Each shaker has two flat heaters, one under its platform and one in its lid. Something must keep their heat from the plastic behind them; the same piece should serve both places.

- Heater: 224 x 148 mm, up to 80 C; should its control fail, the cut-out opens at 90 C. Datum: its middle, seen from the back.
- Gap to fill behind the heater: 10 mm at the platform, 13 mm in the lid.
- Posts of 10.3 mm pass through at (+-71, +-52).
- To be left free: a sensor at the middle, a cut-out of 8 x 18 mm at (-14, -1), the heater's leads at (14, 0), and screw heads at (+-3.3, +-24).
- All wires run toward +y. They and a plug pair need a way about 60 mm wide to that edge.
- It must not press on the cut-out or rub the wires as the platform shakes.
- 4,000 a year.

The sheet must be soft and stand more than 90 C, as the heater overshoots a little when the cut-out opens. Silicone sponge stands about 200 C, so I take that, 10 mm thick. It fills the gap under the platform exactly; in the lid it leaves 3 mm of air, so the piece is glued to the heater.

The outline is the heater's, 224 x 148 mm with 8 mm corners. A slot 76 mm wide, open toward +y and starting at y = -14, frees the cut-out, sensor, leads, plug and two of the screw heads at once. A narrow notch, 16 mm wide, goes on to y = -29 for the other two heads. The slot bares about a fifth of the heater's back, which is the price of one simple opening for all the wiring.

Four 14 mm holes clear the posts by almost 2 mm all round, so the foam can be laid on without care. Every cut goes straight through, so a steel-rule die makes the piece in one stroke.

The model, in OpenSCAD:

```openscad
// Insulation foam.

$fn = 96;

NEST_X = 71;
NEST_Y = 52;
NESTS = [for (y = [-NEST_Y, NEST_Y], x = [-NEST_X, NEST_X]) [x, y]];
MAT_R = 8;
MAT = [224, 148];
FOAM_T = 10;
FOAM_SLOT = 76;
FOAM_NOTCH = -14;
POST_CLEAR = 14;
MAT_SLOT = [16, 58, 3];  // the heater's own slot, about its middle: width, length, corner radius; sensor and screw heads lie in it

module rounded_rectangle(x, y, r) {
    offset(r = r)
        square([x - 2 * r, y - 2 * r], center = true);
}

linear_extrude(height = FOAM_T)
    difference() {
        rounded_rectangle(MAT[0], MAT[1], MAT_R);
        translate([0, FOAM_NOTCH + MAT[1] / 2])  // room for sensor, cut-out and wires
            rounded_rectangle(FOAM_SLOT, MAT[1], MAT_R);
        translate([0, FOAM_NOTCH])  // and for the two screw heads at y = -24
            rounded_rectangle(MAT_SLOT[0], MAT_SLOT[1] + 2 * FOAM_NOTCH, MAT_SLOT[2]);
        for (p = NESTS)
            translate(p)
                circle(d = POST_CLEAR);
    }
```
